The operator changes a sprayer drone's battery several times an hour, often with wet gloves. The pack slides in from the tail (+y) on to this part.

- Pack: 172 wide × 236 long × 116 mm high, 5.9 kg, its edges rounded to 8 mm, centred on the origin when home. It must stop there by itself.
- It slides on two rubber strips, 10 wide, 5 high and 325 long, at x = ±62, from y = −112 to 212.
- Support: two bars, 20 mm wide, centred at y = ±178, top faces at z = 0; M5 bolts at x = ±45.
- Three 25 mm belts hold the pack: two across at y = ±85, one lengthwise round its ends.
- A tank lies 5.5 mm below z = 0. Two foam strips, 20 wide and 110 long, are glued under the floor at x = ±48, centred on y = 0, and press on the tank.
- Loaded landings at 1 m/s; pesticide and water.
- Needed: 150 a year, at low mass.

A folded sheet does everything here: floor, guides and stops. I use 5052-H32, 2 mm thick, which folds without cracking and resists the spray. Laser and press brake need no tooling at 150 a year.

Side lips stand 20 mm high and 177 mm apart inside, 2.5 mm clear of the pack on each side. Above the strips they still reach 13 mm up the pack: 8 mm of rounded edge and 5 mm of flat side. Their tail ends flare by 30° over 20 mm, so the pack finds its way in. Two lips at the nose, 26 mm high, stop it at y = −118.

The floor runs on to y = 215, so the strips carry the pack before it reaches the guides. At the nose it narrows to 108 mm, which is all the bolts need.

Two slots, 27 × 4 mm, pass the lengthwise belt; the others go round the tray. Three windows and an open notch at the tail, with 10 mm corners, take out weight and let water drain. The middle window is narrower, to leave floor for the foam.

CAD program (CadQuery, mm):

```python
"""Battery tray. A floor with two side lips, whose tails flare, and two stops at the nose."""

import math

import cadquery as cq

CLEAR = {3: 3.4, 4: 4.5, 5: 5.5, 6: 6.6, 10: 10.2, 12: 12.5}      # clearance holes
CORNERS = [(-1, -1), (1, -1), (-1, 1), (1, 1)]


def four(x, y):
    return [(sx * x, sy * y) for sx, sy in CORNERS]


BAR = 20
SHEET_T, STRAP_T, SHEET_R = 2, 3, 3
TANK_W = 330
BAR_Y = TANK_W / 2 + STRAP_T + BAR / 2
TRAY_BOLT_X, TRAY_LIP, TRAY_PLAY, TRAY_NOSE_W, TRAY_TAIL_W, TRAY_TAIL = 45, 20, 2.5, 108, 140, 215
STOP_X, STOP_H = (57, 82), 26                               # two lips stop the battery at the nose
FLARE_L, FLARE_ANGLE, FLARE_FROM = 20, 30, 7                # the side lips flare at the tail
TRAY_WINDOWS = [((0, -82), 100, 44), ((0, 0), 68, 100), ((0, 82), 100, 44), ((0, TRAY_TAIL), 100, 46)]
BATTERY = (172, 236, 116)
BELT_W = 25
TRAY_W = BATTERY[0] + 2 * (TRAY_PLAY + SHEET_T)


def bent_lip(plane, outside, top, length):
    """A lip of sheet with its bend, by its outside sizes."""
    radius = SHEET_R + SHEET_T
    start = outside - radius
    return (
        cq.Workplane(plane)
        .moveTo(start, 0)
        .threePointArc((start + radius * math.sqrt(0.5), radius * (1 - math.sqrt(0.5))), (outside, radius))
        .lineTo(outside, top)
        .lineTo(outside - SHEET_T, top)
        .lineTo(outside - SHEET_T, radius)
        .tangentArcPoint((start, SHEET_T), relative=False)
        .close()
        .extrude(length)
    )


def rounded_plate(centre, length, width, radius):
    return cq.Workplane("XY").center(*centre).rect(length, width).extrude(SHEET_T).edges("|Z").fillet(radius)


TRAY_FRONT, TRAY_BACK = SHEET_R - BATTERY[1] / 2, BATTERY[1] / 2          # where the floor's full width begins and ends
LIP_FROM, FLARE_AT = TRAY_FRONT + 2, TRAY_BACK + 4


def tray_floor():
    nose = BAR_Y + BAR / 2
    floor = (
        cq.Workplane("XY")
        .center(0, (TRAY_FRONT + TRAY_BACK) / 2)
        .rect(TRAY_W - 2 * (SHEET_R + SHEET_T), TRAY_BACK - TRAY_FRONT)
        .extrude(SHEET_T)
        .union(rounded_plate((0, -nose / 2), TRAY_NOSE_W, nose, 6))
        .union(rounded_plate((0, TRAY_TAIL / 2), TRAY_TAIL_W, TRAY_TAIL, 6))
    )
    for centre, length, width in TRAY_WINDOWS:
        floor = floor.cut(rounded_plate(centre, length, width, 10))
    belt_slots = (
        cq.Workplane("XY")
        .pushPoints([(0, side * (BATTERY[1] / 2 + 2)) for side in (-1, 1)])
        .rect(BELT_W + 2, 4)
        .extrude(SHEET_T)
    )
    bolt_holes = cq.Workplane("XY").pushPoints(four(TRAY_BOLT_X, BAR_Y)).circle(CLEAR[5] / 2).extrude(SHEET_T)
    return floor.cut(belt_slots).cut(bolt_holes)


side_lip = bent_lip(cq.Plane.named("XZ", (0, TRAY_BACK, 0)), TRAY_W / 2, TRAY_LIP, TRAY_BACK - LIP_FROM)

stop = bent_lip(
    cq.Plane(origin=(STOP_X[1], 0, 0), xDir=(0, -1, 0), normal=(-1, 0, 0)),
    BATTERY[1] / 2 + SHEET_T,
    STOP_H,
    STOP_X[1] - STOP_X[0],
)

sin, cos = math.sin(math.radians(FLARE_ANGLE)), math.cos(math.radians(FLARE_ANGLE))
flare = (
    cq.Workplane("XY", origin=(0, 0, FLARE_FROM))
    .moveTo(TRAY_W / 2, TRAY_BACK)
    .lineTo(TRAY_W / 2, FLARE_AT)
    .tangentArcPoint((SHEET_R * (1 - cos), SHEET_R * sin))
    .line(FLARE_L * sin, FLARE_L * cos)
    .line(-SHEET_T * cos, SHEET_T * sin)
    .line(-FLARE_L * sin, -FLARE_L * cos)
    .tangentArcPoint((TRAY_W / 2 - SHEET_T, FLARE_AT), relative=False)
    .lineTo(TRAY_W / 2 - SHEET_T, TRAY_BACK)
    .close()
    .extrude(TRAY_LIP - FLARE_FROM)
)

tray = tray_floor()
for part in (side_lip, stop, flare):
    tray = tray.union(part).union(part.mirror("YZ"))

result = tray
```
